Between the shoulder and elbow of a robot arm, this part spans 416 mm from collar to collar and carries a bending moment of up to 510 N m in the upright plane. At each end it goes over a plug 60 mm long, 93.6 mm high and 72 mm wide, which has M6 threads in its top and bottom faces, 22 and 48 mm from the collar and 20 mm either side of the middle. A 10 mm cable must enter through one side wall, 85 mm from the shoulder's collar, in a rubber grommet for a 16 mm hole; the arm works outdoors and is hosed down, and six are needed a year.

A box tube suits the plugs: its flat top and bottom lie on them and take the screws, where a round tube would need clamps against turning.

The plugs ask for 94 mm inside, which leaves 0.4 mm for adhesive. With 3 mm walls the tube is 100 mm high. A width of 100 mm leaves 94 mm inside that way too, so the 72 mm plugs stand well clear of the side walls.

The weakest place is a row of screw holes. There the section modulus is about 32,800 mm³, and 510 N m gives 16 MPa, far below the 150 MPa at which 6060-T66 yields. The wall is there for stiffness and for the screws: the tube's own bending lowers a load 2 m from the shoulder by less than 3 mm.

The plugs would also fit a box tube of 100 × 90 × 3 mm, but that is not a common stock size. It would have to be extruded to order from its own die, in a run of often hundreds of kilograms, while six tubes a year take 2.5 m, or 8 kg. The tube is therefore square: 100 × 100 × 3 mm is stocked in 6060-T66. It has the same 94 mm inside for the plugs, is stiffer, and stands out only 5 mm more on each side.

The collars that the tube stops on are 90 mm wide, and would leave a slot of 2 mm inside each side wall, open to the hose. The designers of the shoulder hub and the elbow hub are asked to make them 100 mm wide.

Stocked tube can be 0.5 mm or more off its size, and may then not go over the plugs, which have only 0.4 mm of play. Where the inside is less than 94 mm high, the top and bottom walls are therefore milled to that height, 62 mm deep from each end, which is 2 mm past the plugs.

The tube is sawn to 416 mm, milled inside its ends where it needs that, and drilled in a jig, with eight 6.6 mm holes at each end. The 16 mm cable hole lies in a side wall, where bending stress is low, and is clear of the plug.

The part in CadQuery (millimetres):

```python
"""Upper arm tube. z runs along it from the shoulder's collar to the elbow's; x is up, and y points to a side wall."""

import cadquery as cq

CLEAR = {3: 3.4, 4: 4.5, 5: 5.5, 6: 6.6, 8: 9.0, 10: 11.0}
UPPER_L = 620
UPPER_TUBE = (100, 100)  # stocked square tube, 6060-T66
LINK_WALL = 3
LINK_CORNER = 1  # stocked tube has nearly square corners
SHOULDER_NECK = 92
ELBOW_NECK = 112
UPPER_TUBE_L = UPPER_L - SHOULDER_NECK - ELBOW_NECK
PLUG_BOLTS = (22, 48)
PLUG_SPREAD = 20
LINK_GLAND = 85
GROMMET = (16, 10)


def box_tube(w, h, wall, corner, length):
    inside = cq.Workplane("XY").rect(w - 2 * wall, h - 2 * wall).extrude(length)
    return cq.Workplane("XY").rect(w, h).extrude(length).edges("|Z").fillet(corner).cut(inside)


def plug_bolts(start, way=1):
    return [(s * PLUG_SPREAD, start + way * z) for z in PLUG_BOLTS for s in (1, -1)]


size = UPPER_TUBE
length = UPPER_TUBE_L

bolt_holes = (
    cq.Workplane("YZ")
    .pushPoints(plug_bolts(0) + plug_bolts(length, -1))
    .circle(CLEAR[6] / 2)
    .extrude(size[0], both=True)
)
grommet = (
    cq.Workplane("XZ")
    .workplane(offset=size[1] / 2 - LINK_WALL)
    .center(0, LINK_GLAND)
    .circle(GROMMET[0] / 2)
    .extrude(LINK_WALL)
)

# where the inside is less than 94 high, it is milled to that, 62 deep from each end
result = box_tube(*size, LINK_WALL, LINK_CORNER, length).cut(bolt_holes).cut(grommet)
```
